An ISO 4400 form A plug on a solenoid coil needs an earth contact that is joined to the coil's steel frame. The contact is 6.3 mm wide and 0.8 mm thick, stands 13 mm above the socket's face and 9 mm from its centre, with its flat side towards the centre; the frame's flat top, to which it is soldered, lies 5 mm below that face, and the space between is later filled by the moulded jacket. A 4 mm threaded insert at the socket's centre reaches down to the frame and needs moulding compound round it. The contact must carry a fault until a 5 A fuse blows and stay put when the plug is pulled off, outdoors, in 16,000 coils a year.

The plug fixes the upper part, so the design work lies in the foot. C260 brass conducts, bends and solders well, and tin keeps the contact clean. It is stamped and bent from 0.8 mm strip, the blade's own thickness.

The foot is 7 mm long and lies flat on the frame, pointing away from the socket's centre. Turned the other way it would end 0.4 mm from the insert, too thin a gap for the compound to fill well. With 4.2 mm of jacket above it, the foot also anchors the blade against the plug's pull.

A 2 mm hole in the foot takes the solder. Beside it 4.3 x 0.8 = 3.4 mm² remains, or 1.5 A/mm² at 5 A. The bend has an inside radius of 0.8 mm, equal to the thickness. The tip's corners are cut back 1 mm to lead into the plug.

CAD program (CadQuery, mm):

```python
"""Earth blade. Y points up from the socket's face at Y = 0; the socket's centre lies at X = 0, Z = 9."""

import cadquery as cq

COIL_TOP = 28
YOKE_H = 46
BLADE_W = 6.3
BLADE_T = 0.8
BLADE_PROUD, ANCHOR_D, ANCHOR_SUNK, EARTH_FOOT = 13, 2, 2.5, 7

EARTH_Y = YOKE_H / 2 - COIL_TOP

t = BLADE_T / 2
angle = [
    (EARTH_Y, t),
    (EARTH_Y, t - EARTH_FOOT),
    (EARTH_Y + BLADE_T, t - EARTH_FOOT),
    (EARTH_Y + BLADE_T, -t),
    (BLADE_PROUD, -t),
    (BLADE_PROUD, t),
]
part = (
    cq.Workplane("YZ")
    .polyline(angle)
    .close()
    .extrude(BLADE_W / 2, both=True)
    .edges(cq.selectors.NearestToPointSelector((0, EARTH_Y, t)))
    .fillet(2 * BLADE_T)
    .edges(cq.selectors.NearestToPointSelector((0, EARTH_Y + BLADE_T, -t)))
    .fillet(BLADE_T)
    .edges("|Z and >Y")
    .chamfer(1)
)
anchor = (
    cq.Workplane("XZ", origin=(0, EARTH_Y + BLADE_T, t - EARTH_FOOT + ANCHOR_SUNK))
    .circle(ANCHOR_D / 2)
    .extrude(BLADE_T)
)
part = part.cut(anchor)  # it takes the solder

result = part
```
